Between a screw cap and the filler neck of a 10 L spray tank, something must keep liquid in when the drone tilts or lands hard.

The neck's rim is flat from 104 to 110.6 mm diameter. The cap has a flat roof with a round recess, 110.6 mm across and 1.2 mm deep, centred over the rim. Closed by hand, the roof stops about 2 mm above the rim.

What it must do:
- seal at a hand's force, against a tank pressure of up to 50 mbar;
- stay in the cap when that is unscrewed, without glue;
- stand the sliding turn of the cap many times a day;
- resist water-based crop chemicals.

It is a wearing part, to be changed by hand. 600 a year go into new drones.

Hand force on a ring more than 100 mm across is small for each millimetre of rim, so the seal has to be very soft. Closed-cell foam seals at that force and does not soak up liquid. A flat ring is enough, cut from sheet on a steel-rule die.

It is 3 mm thick and closes to 2.1 mm, a squeeze of 30 %. That evens out a rim or roof that is not quite flat.

The outside is 112 mm, 1.4 mm more than the recess, so that the ring holds itself in the cap and can still be pulled out by hand. A steel-rule die cuts foam of this size to about 0.5 mm either way, and the moulded recess may be 0.3 mm off, so a ring of 111 mm can come out 0.4 mm smaller than its recess and drop out. At 112 mm it is still at least 0.6 mm larger than the recess. The recess covers 1.2 mm of its thickness; the rest stands out to meet the rim.

The inside is 100 mm. The ring, which the recess presses inward a little, therefore reaches at least 2 mm past the neck's bore, and still covers most of the rim's 3.3 mm width when the cap sits off centre.

CAD program (FreeCAD, mm):

```python
"""Filler gasket."""

import FreeCAD as App
import Part
from FreeCAD import Vector


FILLER_D = 115
FILLER_DEPTH = 2.2
FILLER_GASKET = (3, 2.1)
CAP_CORE_R = FILLER_D / 2 - FILLER_DEPTH
FILLER_BORE = 104


outer = 2 * CAP_CORE_R + 1.4  # grips the cap's recess, whatever the spread of die and moulding
inner = FILLER_BORE - 4
thickness = FILLER_GASKET[0]

result = Part.makeCylinder(outer / 2, thickness).cut(Part.makeCylinder(inner / 2, thickness + 2, Vector(0, 0, -1)))
Part.show(result)
```
